In a walking robot's thigh, this part ties the tail of one servo to the flat back of a sheet-metal fork that carries the next. Measured from the servo's output axis, the servo is 32 mm wide over its faces, ends at 38.5 mm, and has M2 holes with captive nuts at 36 mm, 8 mm above and below its centreline, on both faces; a raised middle on each face ends at 32.5 mm. The fork's back lies square to the servo at 43.5 mm, 1.5 mm thick and 24 mm high, with four 2.2 mm holes at the top, bottom and two sides of a 16 mm circle, centred on the servo's centreline. Sixty a year are needed, and a stalled servo can put 1.5 N m through the joint in the vertical plane.

A short U that grips the servo's tail from both sides is the direct route, and the brake makes it from 1.5 mm 5052 with two folds.

It is 32 mm inside and 24 mm high, like the fork's back. The arms are 10.5 mm long and stop 0.5 mm short of the servo's raised middle. Their screw holes are 2.4 mm, wider than the web's 2.2, because a fold lies between holes that must line up.

The web's inner face is 3.5 mm behind the servo. M2x6 screws from the fork's side, with nuts in here, end 3 mm inside that face, so they clear the case by 0.5 mm.

1.5 N m over screw rows 16 mm apart is 94 N, or 47 N at each arm's hole: about 16 MPa of bearing pressure in the sheet. The web's bending at stall is higher, and is to be tested. An 8 mm window sits in the middle of the web.

The part in build123d (millimetres):

```python
"""Thigh bracket. The web's back, which meets the fork, lies on x = 0, and the arms run along +x at z = +-16.
The servo's output axis is parallel to z at x = 43.5, y = 0; y is upright."""

from build123d import *

HIP_LINK = 52  # here only an oversize: the U is drawn larger than the part, then cut to the arm's outline
M2_HOLE = 2.2
M2_WIDE_HOLE = 2.4  # where a fold lies between the holes that must line up
SERVO_HALF = 16
TAIL_HOLE_X, TAIL_HOLE_Y = 36, 8
CROWN_TAIL = 32.5
HORN_FACE = 20.5
TAIL_HOLES = [(TAIL_HOLE_X, s * TAIL_HOLE_Y) for s in (-1, 1)]
NOTCH_TAIL = CROWN_TAIL + 0.5
SHEET, BEND_R = 1.5, 1.5
FORK_HALF = 12
THIGH_WEB = 43.5  # bracket and thigh fork meet here, from the servo's output axis
WEB_CIRCLE, WEB_WINDOW = 16, 8
FORK_WINDOW, FORK_WINDOW_AT = (4, 9), 13.5  # in a fork's web, each side of its bolts


def bracket_arm():
    length = THIGH_WEB - NOTCH_TAIL
    with BuildSketch() as arm:
        Rectangle(length, 2 * FORK_HALF, align=(Align.MIN, Align.CENTER))
        fillet(arm.vertices().group_by(Axis.X)[-1], 2)
        with Locations(*[(THIGH_WEB - x, y) for x, y in TAIL_HOLES]):
            Circle(M2_WIDE_HOLE / 2, mode=Mode.SUBTRACT)
    return arm.sketch


def web_holes(inside):
    """In the flat, x runs across the web from arm to arm. Only a fork's web is wide enough for the side windows."""
    with BuildSketch() as holes:
        Circle(WEB_WINDOW / 2)
        with PolarLocations(WEB_CIRCLE / 2, 4):
            Circle(M2_HOLE / 2)
        if inside == HORN_FACE:
            with Locations((-FORK_WINDOW_AT, 0), (FORK_WINDOW_AT, 0)):
                RectangleRounded(*FORK_WINDOW, 1)
    return holes.sketch


arm = bracket_arm()
inside = SERVO_HALF

holes, long = web_holes(inside), 2 * HIP_LINK
with BuildPart() as part:
    with BuildSketch(Plane.XZ):
        RectangleRounded(long, 2 * (inside + SHEET), BEND_R + SHEET, align=(Align.MIN, Align.CENTER))
        with Locations((SHEET, 0)):
            RectangleRounded(2 * long, 2 * inside, BEND_R, align=(Align.MIN, Align.CENTER), mode=Mode.SUBTRACT)
    extrude(amount=HIP_LINK, both=True)
    extrude(arm, amount=inside + SHEET, both=True, mode=Mode.INTERSECT)
    with BuildSketch(Plane.YZ):
        add(holes, rotation=90)
    extrude(amount=SHEET, mode=Mode.SUBTRACT)

result = part.part
```
